- Carries and turns one drive wheel of a towing cart. 300 a year.
- All positions run outward from the middle of the drive unit. A second axle on the same line begins 8 mm beyond the middle.
- Two 6004 bearings (20 × 42 × 12) at 10 to 22 and 40 to 52 mm, in a closed block.
- Spacer ring from 52 to 59.5.
- Chain sprocket, bore 20 with a 6 mm keyway, from 59.5 to 87.5.
- Wheel hub, bore 20 H7 with the same keyway, from 87.5 to 127.5. The wheel's centre is at 120.
- An end washer with an M8 screw clamps the stack.
- Wheel load up to 480 N. At peak: 16 N m, 256 N of traction, and 656 N of chain pull at 85 mm, both forward.
- Indoor use, greased bearings.

The bearings and hubs all have 20 mm bores, so the axle is a plain 20 mm bar with one collar. The 25 mm collar from 22 to 40 mm keeps the bearings apart, and the outer one takes the clamping force of the whole stack.

Bending is worst at the outer bearing's centre: 44 N m from chain and traction and 36 from the wheel load, together 57 N m or 72 MPa. The keyway's inner end sees about 65 MPa, before its notch effect. C45 carries both.

The axle is turned with stock, its keyway milled, and the journals ground in one holding: 20.008 mm under the bearings for a tight fit, 19.98 mm under the hubs so that they slide on. One keyway, 63 mm long, serves sprocket and wheel. The axle ends at 126.5 mm, 1 mm inside the hub's face, so the washer presses on the hub and not on the axle. The end is threaded M8, 20 mm deep.

The model, in CadQuery:

```python
"""Axle. z runs outward from the middle of the drive unit; the keyway faces +x."""

import cadquery as cq

BLOCK_HALF = 52
BEARING = (20, 42, 12)  # 6004-2RS
BEARING_X = (10, 40)
AXLE_X, COLLAR_D, AXLE_TAP = (8, 126.5), 25, 20
KEY_X = (61, 124)
KEY_W = 6
KEY_SEAT = 6.5
PITCH = {3: 0.5, 4: 0.7, 5: 0.8, 6: 1, 8: 1.25}


def tap(body, d, depth):
    """Blind thread in the middle of the top face, drilled three pitches deeper."""
    return (
        body.faces(">Z").workplane(origin=(0, 0, 0)).hole(d, depth)
        .faces(">Z").workplane(origin=(0, 0, 0)).hole(round(d - PITCH[d], 1), depth + 3 * PITCH[d])
    )


SEAT_R, JOURNAL_R = BEARING[0] / 2 + 0.004, BEARING[0] / 2 - 0.01  # k5 under the bearings, g6 under the hubs
COLLAR_X = (BEARING_X[0] + BEARING[2], BEARING_X[1])
AXLE_PROFILE = [(0, AXLE_X[1]), (JOURNAL_R - 1, AXLE_X[1]), (JOURNAL_R, AXLE_X[1] - 1), (JOURNAL_R, BLOCK_HALF + 1), (SEAT_R, BLOCK_HALF), (SEAT_R, COLLAR_X[1]), (COLLAR_D / 2, COLLAR_X[1]),
                (COLLAR_D / 2, COLLAR_X[0]), (SEAT_R, COLLAR_X[0]), (SEAT_R, AXLE_X[0] + 1), (SEAT_R - 1, AXLE_X[0]), (0, AXLE_X[0])]

axle = cq.Workplane("XZ").polyline(AXLE_PROFILE).close().revolve(360, (0, 0), (0, 1))
keyway = (
    cq.Workplane("YZ", origin=(KEY_SEAT, 0, sum(KEY_X) / 2))
    .slot2D(KEY_X[1] - KEY_X[0], KEY_W, 90)
    .extrude(KEY_W)
)
axle = tap(axle.cut(keyway), 8, AXLE_TAP)

result = axle
```
